Each side of a motor tooth needs insulation between its coil and the steel, and between that coil and the next one, which may belong to another phase.

Coordinates: x across the tooth, y outward from the motor's axis.

- Stem side at x = 2.3, from y = 16.5 to 23.8; corner radii 0.4 mm.
- From the stem's foot the shoe slopes inward at 20°, as far as x = 3.2.
- At y = 23.8 the yoke runs flat to the next tooth.
- The next tooth's half of the slot begins on a line 15° from the tooth's centre line.
- The steel is 20 mm long. Insulators at both ends carry on the stem's section for another 1.2 mm.
- The coil is wound after the liner is in place, so the slot must be open then and shut afterwards.
- Every tenth of a millimetre costs copper.
- 310 V supply, 110 °C, 1,440,000 a year.

Thin film takes the least room from the copper, so the liner is 0.2 mm PET, cut flat and creased hot. PET keeps its creases and stands the 110 °C.

It follows the steel from shoe to stem to yoke, with 0.4 mm outside bends that match the tooth's corners. From the yoke a flap turns back along the 15° line, 0.03 mm short of it, so neighbouring liners don't push each other. The flap stays open for winding and is then folded over the coil. It ends about 0.1 mm from the liner's other edge, which closes the slot's mouth. That edge reaches 0.9 mm past the shoe, so wire near the mouth has film under it too.

The length is 22 mm: 1 mm past the steel at each end, where it lies on the end insulators. No wire can then touch the stack's edge.

CAD program (OpenSCAD, mm):

```openscad
// Slot liner. Film that lies on shoe, stem and yoke and laps over both end insulators; its flap is folded over the wound coil, against the next phase.

$fn = 96;

TEETH = 12;
SHEET = 0.5;
LAYERS = 40;
STACK = LAYERS * SHEET;
STEM_W = 4.6;
YOKE_Y = 23.8;
SHOE_Y = 16.5;
SHOE_SLOPE = 20;
FILM = 0.2;
LINER_LAP = 1;
LINER_PLAY = 0.03;
LINER_L = STACK + 2 * LINER_LAP;

// The point at this height where a liner meets that of the next tooth.
function slot_side(y) = [y * tan(180 / TEETH) - LINER_PLAY, y];

function shoe_line(x) = [x, SHOE_Y - (x - STEM_W / 2) * tan(SHOE_SLOPE)];

LINER_EDGE = shoe_line(slot_side(SHOE_Y - 1)[0]);
LINER_PATH = [
    LINER_EDGE,
    [STEM_W / 2, SHOE_Y],
    [STEM_W / 2, YOKE_Y],
    slot_side(YOKE_Y),
    slot_side(LINER_EDGE[1] + 1.5 * FILM)
];

// The unit vector to the right of the way from a to b.
function normal(a, b) = [b[1] - a[1], a[0] - b[0]] / norm(b - a);

// An arc between two right-hand normals, for a path that turns right.
function bend(centre, radius, n1, n2) =
    let (
        start = atan2(-n1[1], -n1[0]),
        turn = acos(n1 * n2),
        steps = ceil($fn * turn / 360)
    )
    [for (i = [0:steps])
        let (a = start - turn * i / steps)
        centre + radius * [cos(a), sin(a)]];

// A path that runs this far to the right of the given one, its bends
// concentric with those of radius r on the given path.
function inset_path(points, amount, r) =
    let (
        last = len(points) - 1,
        normals = [for (i = [0:last - 1]) normal(points[i], points[i + 1])]
    )
    concat(
        [points[0] + normals[0] * amount],
        [for (i = [1:last - 1])
            let (
                n1 = normals[i - 1],
                n2 = normals[i],
                centre = points[i] + (n1 + n2) * r / (1 + n1 * n2)
            )
            each bend(centre, r - amount, n1, n2)],
        [points[last] + normals[last - 1] * amount]
    );

module liner() {
    outside = inset_path(LINER_PATH, 0, 2 * FILM);
    inside = inset_path(LINER_PATH, FILM, 2 * FILM);
    linear_extrude(height = LINER_L, center = true)
        polygon(concat(outside, [for (i = [len(inside) - 1:-1:0]) inside[i]]));
}

liner();
```
